- Job: one of the uprights that hold a robot's track above a hall floor.
- Datum: the floor. The leg stands on a plate 200 square whose top is at 10. It carries a level rail, 100 wide, whose underside is at 1,070.
- Neighbouring legs stand 900 away along the track and 1,460 across it. Level bars of 60 square meet the leg's sides, with their axes at 480.
- Load: 30 kN straight down when the loaded carriage stands above, and 1 kN sideways at the top as the arm swings. The 30 kN comes onto the rail through a foot of the track, which stands up to 80 along the rail from the leg's axis.
- Dusty indoor hall. The leg must take paint.
- 2,160 a year.

The leg is mostly a strut, but the arm's swing also pushes it sideways in any direction. A square tube is equally stiff both ways and gives flat faces for the bars that meet it, so their ends can be sawn square.

I take 100 x 100 x 5 in S235, as wide as the rail above, so the side walls line up. Its 1,840 mm² see 30,000 / 1,840 = 16 MPa. Where the track's foot stands 80 off the axis, the load also bends the leg. If the rail took none of that, it would add 30,000 x 80 / 54,200 = 44 MPa. Taken as a plain cantilever, 1 kN at 1,060 adds about 20 MPa and moves the top 0.7 mm. The bars at 480 reduce that. Even all added up, this is 80 MPa, about a third of the steel's 235.

The length is 1,060, from plate to rail. It has no holes, because everything is welded to it. At 2,160 a year one square saw cut at each end is all the work it should need before welding and paint.

The model, in FreeCAD:

```python
"""Trestle leg, upright along z. Its lower end is at z = 0, which is the floor plate's top, 10 above the floor."""

import FreeCAD as App
import Part
from FreeCAD import Vector

TRESTLE_TOP = 1190
FLOOR_PLATE = (200, 10)
TRESTLE_PAD = (70, 20, 300)  # flat bar under each foot of the track
TRESTLE_LEG = (100, 5, TRESTLE_TOP - TRESTLE_PAD[1] - 100 - FLOOR_PLATE[1])
side, wall, length = TRESTLE_LEG


def rounded_bar(side, radius, length):
    """Square bar centred on the z axis, with rounded upright edges."""
    box = Part.makeBox(side, side, length, Vector(-side / 2, -side / 2, 0))
    upright = [e for e in box.Edges if abs(e.CenterOfMass.z - length / 2) < 0.001]
    return box.makeFillet(radius, upright)


outer = rounded_bar(side, 2 * wall, length)
inner = rounded_bar(side - 2 * wall, wall, length)
bar = outer.cut(inner)

result = bar
Part.show(result)
```
